Each landing leg of a spraying drone, a 20 mm tube splayed 20° outward, has to be fixed under the hub, whose posts offer four M4 threads in a level plane. The joint bears only on these posts, each 9.6 mm across at its foot. In mm from the point where the leg's axis meets that plane, x outward, the threads lie at x = -38 and 12, y = ±20; down the leg's axis, the tube starts at 12 and has an M4 cross bolt at 34, lying in the plane of the splay. A hard landing pushes straight up with 210 N at the skid, 414 down the leg, and the joint must take this outdoors, in heat and chemicals, on 8,000 pieces a year.

The skid lies 414 x sin 20° = 142 mm outside the joint, so a landing tips the socket over the outer edge of the outer posts, 12 + 4.8 = 16.8 mm out, and pulls at the inner screws. The flange, 68 by 58 mm, is therefore set inward. From the posts' outer edge to the inner screws is 54.8 mm, and each of them pulls with 210 x (142 - 16.8) / 54.8 / 2 = 240 N.

I mould it in glass-filled nylon along the leg's axis, with the mould parted on the slanted flange, so the tube's hole needs no slide. The hole is then reamed to 20.1 mm and holds 36 mm of the leg against a ledge. The wall at the mouth is about 3 mm.

The flange is only 4.5 mm thick. Two cheeks, 3.4 mm thick, carry the bending from the socket out toward the screws. Flats 28 mm apart give the bolt's head and nut a square seat.

The part in FreeCAD (millimetres):

```python
"""Leg socket. The origin is where the leg's axis meets the plane of the threads; z runs up the leg, so that plane slants by 20 degrees."""

import math
import FreeCAD as App
import Part
from FreeCAD import Vector

DRAFT = 0.6
CLEAR = {2.5: 2.9, 3: 3.4, 4: 4.5, 5: 5.5}
DRILL_POINT = 118
LEG_SPLAY = 20
LEG_D = 20
LEG_START = 12
LEG_BOLTS = (34, 380)
LEG_SOCKET_END = 48
FITTING_D = 27
LEG_BORE, BOLT_SEAT = LEG_D + 0.1, 14
LEG_SCREWS, LEG_FLANGE, LEG_FLANGE_X = [(x, y) for x in (-38, 12) for y in (-20, 20)], (68, 58, 4.5), -13
GUSSET_Y = 11
GUSSET_T = 3.4


def tan(angle):
    return math.tan(math.radians(angle))


def oblong(width, height, radius, at=(0, 0)):
    """Wire of a rectangle with round corners."""
    x, y = width / 2 - radius, height / 2 - radius
    corners = [(x, y, 0), (-x, y, 90), (-x, -y, 180), (x, -y, 270)]
    arcs = [Part.makeCircle(radius, Vector(at[0] + cx, at[1] + cy, 0), Vector(0, 0, 1), a, a + 90) for cx, cy, a in corners]
    edges = []
    for arc, following in zip(arcs, arcs[1:] + arcs[:1]):
        edges += [arc, Part.makeLine(arc.Vertexes[-1].Point, following.Vertexes[0].Point)]
    return Part.Wire(edges)


def drafted(width, length, top, height, draft=DRAFT):
    """Block that narrows downwards from its top, on all sides."""
    x, y, inset = width / 2, length / 2, height * tan(draft)
    block = Part.makeWedge(-x + inset, top - height, -y + inset, -y, -x, x - inset, top, y - inset, y, x)
    block.rotate(Vector(0, 0, 0), Vector(1, 0, 0), 90)
    return block


def round_bar(d, start, end, draft=0):
    """A round from start to end, d across at its start, narrowing by the draft."""
    start = Vector(*start)
    way = Vector(*end) - start
    if draft:
        return Part.makeCone(d / 2, d / 2 - way.Length * tan(draft), way.Length, start, way)
    return Part.makeCylinder(d / 2, way.Length, start, way)


def drilled(d, z, depth):
    """A blind hole, upwards from z, that ends in the drill's point."""
    profile = [(0, 0), (d / 2, 0), (d / 2, depth), (0, depth + d / 2 / tan(DRILL_POINT / 2)), (0, 0)]
    face = Part.Face(Part.makePolygon([Vector(r, 0, z + h) for r, h in profile]))
    return face.revolve(Vector(0, 0, 0), Vector(0, 0, 1), 360)


def lead_in(d, z, size=0.6):
    return round_bar(d + 2 * size, (0, 0, z), (0, 0, z + size + 0.5), 45)


FLANGE_TOP = App.Placement(Vector(0, 0, 0), App.Rotation(Vector(0, 1, 0), LEG_SPLAY))  # level, seen from a leg


def leg_gussets():
    """Two cheeks carry the leg's moment out to the screws."""
    inner, outer = [FLANGE_TOP.multVec(Vector(LEG_FLANGE_X + side * (LEG_FLANGE[0] / 2 - 4), 0, 0)) for side in (-1, 1)]
    cheek = [(inner.x, inner.z), (inner.x + 0.5, inner.z - 9), (-6, 2 - LEG_SOCKET_END), (6, 2 - LEG_SOCKET_END), (outer.x - 0.5, outer.z - 9), (outer.x, outer.z), (inner.x, inner.z)]
    cheek = Part.Face(Part.makePolygon([Vector(x, -FITTING_D, z) for x, z in cheek])).extrude(Vector(0, 2 * FITTING_D, 0))
    gussets = []
    for side in (-1, 1):
        plate = drafted(2 * LEG_FLANGE[0], GUSSET_T, inner.z, inner.z + LEG_SOCKET_END)
        plate.translate(Vector(0, side * GUSSET_Y, 0))
        gussets.append(plate.common(cheek))
    return gussets


def leg_socket_coring():
    return round_bar(LEG_D - 1.6, (0, 0, -LEG_START), (0, 0, 8), -8)


machined = True

socket = round_bar(FITTING_D + 0.6, (0, 0, 8), (0, 0, -LEG_SOCKET_END), DRAFT)
flats = drafted(2 * (BOLT_SEAT + (LEG_BOLTS[0] + 4) * tan(DRAFT)), 11, 8, LEG_SOCKET_END + 4)  # flats for the bolt
socket = socket.multiFuse([flats] + leg_gussets()).removeSplitter()

above = Part.makeBox(200, 200, 100, Vector(-100, -100, 0))
above.Placement = FLANGE_TOP.multiply(above.Placement)
socket = socket.cut(above)

(width, length, thickness), middle = LEG_FLANGE, (LEG_FLANGE_X, 0)
top = oblong(width, length, 8, middle)
bottom = oblong(width - 0.15, length - 0.15, 8, middle)
top.Placement = FLANGE_TOP
bottom.Placement = FLANGE_TOP
bottom.translate(Vector(0, 0, -thickness / math.cos(math.radians(LEG_SPLAY))))
socket = socket.fuse(Part.makeLoft([top, bottom], True, True)).removeSplitter()

# outer sides of the gussets and the round between them, where they meet the flange's underside
to_flange = FLANGE_TOP.inverse()
roots = [
    e for e in socket.Edges
    if all(abs(to_flange.multVec(v.Point).z + thickness) < 0.001 for v in e.Vertexes)
    and GUSSET_Y + 1 < abs(e.CenterOfMass.y) < 20
]
socket = socket.makeFillet(2, roots)

socket = socket.cut(round_bar(LEG_D - 0.6, (0, 0, -LEG_SOCKET_END), (0, 0, -LEG_START), DRAFT))
socket = socket.cut(leg_socket_coring())
socket = socket.cut(lead_in(LEG_D, -LEG_SOCKET_END))
if machined:
    socket = socket.cut(drilled(LEG_BORE, -LEG_SOCKET_END, LEG_SOCKET_END - LEG_START))
    socket = socket.cut(round_bar(4.2, (-20, 0, -LEG_BOLTS[0]), (20, 0, -LEG_BOLTS[0])))
    for x, y in LEG_SCREWS:
        start, end = FLANGE_TOP.multVec(Vector(x, y, 1)), FLANGE_TOP.multVec(Vector(x, y, -thickness - 1))
        socket = socket.cut(round_bar(CLEAR[4], start, end))

result = socket.removeSplitter()
Part.show(result)
```
